Three level bars tie the two uprights of a lifting mast into a ladder. Two of them also take the pull of the hoisting belts. One drawing should serve all three places.

- Uprights: 80 × 80 mm steel tubes, inner faces 880 mm apart. Measure from the middle between them.
- Belt lugs sit on the front face at ±130 mm; that face must be flush with the uprights, 40 mm in front of the axis.
- Each belt pulls vertically with up to 3.75 kN, 70 mm in front of the bar's axis.
- End-stop buffers, 40 mm in diameter, can meet the top or bottom face at ±417.5 mm.
- Two 80 mm square posts stand between the upper two bars, at ±210 mm.
- The mast is lifted at every cycle, so weight counts.
- 120 a year, for a dry, dusty hall.

Belts pulling 70 mm in front of the axis twist the bar as well as bend it, so I choose a closed section: 80 × 80 × 4 square tube in S235, sawn to 880 mm and welded between the uprights. Its faces then line up with theirs.

Taken as simply supported, the bending is 3,750 N × 310 mm = 1.16 kN m. On 27,800 mm³ that is 42 MPa. The twist of 3,750 × 70 = 263 N m adds about 6 MPa of shear. A solid bar would only add weight to every lift.

Welding closes both ends, so a 6.6 mm vent goes through the lower wall at mid-length, clear of the lugs and buffers. The bar is symmetrical and fits all three places.

CAD program (build123d, mm):

```python
"""Mast bar. It lies along z from one upright (z = 0) to the other (z = 880), so the middle between them is at z = 440; y points up."""

from build123d import *

X, Y, Z = Vector(1, 0, 0), Vector(0, 1, 0), Vector(0, 0, 1)
BASE = (Align.CENTER, Align.CENTER, Align.MIN)
VENT = 6.6  # lets a welded hollow breathe
MAST_Y = 480
MAST_TUBE = (80, 80, 3)
MAST_BAR_TUBE = (80, 80, 4)


def at(point, up=Z, along=None):
    """A place whose z points up and whose x points along."""
    if along is None:
        along = Y if abs(up.X) > 0.9 else X
    return Plane(Vector(point), along, up).location


def boss(d, length, points=((0, 0, 0),), way=Z, mode=Mode.ADD):
    with Locations(*[at(p, way) for p in points]):
        Cylinder(d / 2, length, align=BASE, mode=mode)


def holes(d, points=((0, 0, 0),), way=Z, depth=500):
    boss(d, depth, points, way, Mode.SUBTRACT)


def tube(section, length):
    width, height, wall = section
    with BuildSketch() as ring:
        RectangleRounded(width, height, 2 * wall)
        RectangleRounded(width - 2 * wall, height - 2 * wall, wall, mode=Mode.SUBTRACT)
    extrude(ring.sketch, amount=length)


with BuildPart() as bar:
    tube(MAST_BAR_TUBE, 2 * MAST_Y - MAST_TUBE[0])
    holes(VENT, [(0, 0, MAST_Y - MAST_TUBE[0] / 2)], -Y)

result = bar.part
```
